A delivery drone's cargo bay needs a guide along each side of its floor, so that a carton slides in straight and can't drift behind the edge of the door opening.

Take the door opening's side edge as x = 0, with x pointing away from the carton, and the middle of the bay's depth as y = 0. The guiding face belongs at x = 0. The bay's wall stands at x = 23. Front and back frames close the bay at y = ±124. The floor is a 2 mm panel with 3.4 mm holes at x = 6, y = -120, 0 and 120, over M3 threads in the bars below.

The carton weighs 4.5 kg and is 138 mm high; in a 2 g jolt it pushes sideways with 88 N. Yearly need: 40.

This is a straight guide with a foot, which a stock aluminium angle already is. I take 15 x 15 x 1.5 mm in 6061, saw it to length, drill three holes and anodise it. No other shaping is needed.

The upright leg stands at x = 0, flush with the opening, so the carton meets no step on its way in. The foot points away from the carton and keeps the screw heads out of its path. At x = 6 a screw's centre is 4.5 mm from the upright, enough for an M3 button head. The same screws hold floor and rail to the bars below.

A length of 247 mm leaves 0.5 mm at each frame.

The worst push is a carton's corner on the upper edge. If only 20 mm of the leg resists, 88 × 13.5 / 7.5 = 158 MPa, below the roughly 240 MPa at which 6061-T6 yields. Spread along the rail, it is 13 MPa.

The part in FreeCAD (millimetres):

```python
"""Side rail. An angle, flush with the jamb, that keeps the parcel in line with the opening."""

import FreeCAD as App
import Part
from FreeCAD import Vector

M3_CLEAR = 3.4
BAY_Y = 124
RAIL = 8
RAIL_UPRIGHT_HOLES = (-160, -87, 0, 87, 160)
RAIL_Y = BAY_Y - RAIL / 2
CARGO_X = 154
SIDE_RAIL, SIDE_RAIL_WALL, SIDE_RAIL_LENGTH = 15, 1.5, 247
FLOOR_SCREWS = [(x, y) for x in (RAIL_UPRIGHT_HOLES[0], RAIL_UPRIGHT_HOLES[-1]) for y in (RAIL_Y, 0, -RAIL_Y)]

profile = [
    (0, 0),
    (SIDE_RAIL, 0),
    (SIDE_RAIL, SIDE_RAIL_WALL),
    (SIDE_RAIL_WALL, SIDE_RAIL_WALL),
    (SIDE_RAIL_WALL, SIDE_RAIL),
    (0, SIDE_RAIL),
    (0, 0),
]
wire = Part.makePolygon([Vector(x, -SIDE_RAIL_LENGTH / 2, z) for x, z in profile])
rail = Part.Face(wire).extrude(Vector(0, SIDE_RAIL_LENGTH, 0))

for x, y in FLOOR_SCREWS:
    if x > 0:
        rail = rail.cut(Part.makeCylinder(M3_CLEAR / 2, SIDE_RAIL_WALL + 2, Vector(x - CARGO_X, y, -1)))

result = rail
Part.show(result)
```
